- Keeps spray and short dips out of a hatch on a small boat's deck.
- Lies on a flat coaming, 143 x 109 mm outside with R9 corners, round an opening of 118 x 92 with R8 corners.
- Above it is a thin plastic cover with a flat inner face, which comes to rest 2.9 mm above the coaming.
- From the hatch's centre, eight M3 screws pass through at (±65, 0), (0, ±50.2) and (±50, ±50.2).
- The screws are nylon, in a thin-walled cover, so the seal must yield to light pressure.
- The hatch is opened at every battery change.
- Quantity: one a year.

Nylon screws and a thin cover can't press hard, so the seal is soft foam. It must be closed-cell, such as EPDM: open-cell foam squeezed this little soaks up water and lets it through. Sheet 4 mm thick is squeezed to the 2.9 mm available, a little over a quarter, which takes up small waves in cover and coaming.

It is laser-cut as one closed ring, so there is no joint to leak. The outline is the coaming's own, which gives bands 12.5 mm wide at the ends and 8.5 mm along the sides. The screw holes are 3.4 mm. On the narrow sides they leave about 2.5 mm of foam on each edge, so the ring stays whole round every screw.

The part in OpenSCAD (millimetres):

```openscad
// Hatch gasket.

$fn = 96;

HATCHWAY = [118, 92, 8];
COAMING = [143, 109, 9];
GASKET_THICK = 4;  // squeezed to 2.9 under the cover
HATCH_SCREWS = [[-65, 0], [65, 0], for (x = [-50, 0, 50], y = [-50.2, 50.2]) [x, y]];  // white nylon
M3_HOLE = 3.4;

// size = [length, width, corner radius]
module rounded_rectangle(size) {
    r = size[2];
    offset(r = r)
        square([size[0] - 2 * r, size[1] - 2 * r], center = true);
}

linear_extrude(height = GASKET_THICK)
    difference() {
        rounded_rectangle(COAMING);
        rounded_rectangle(HATCHWAY);
        for (p = HATCH_SCREWS)
            translate(p)
                circle(d = M3_HOLE);
    }
```
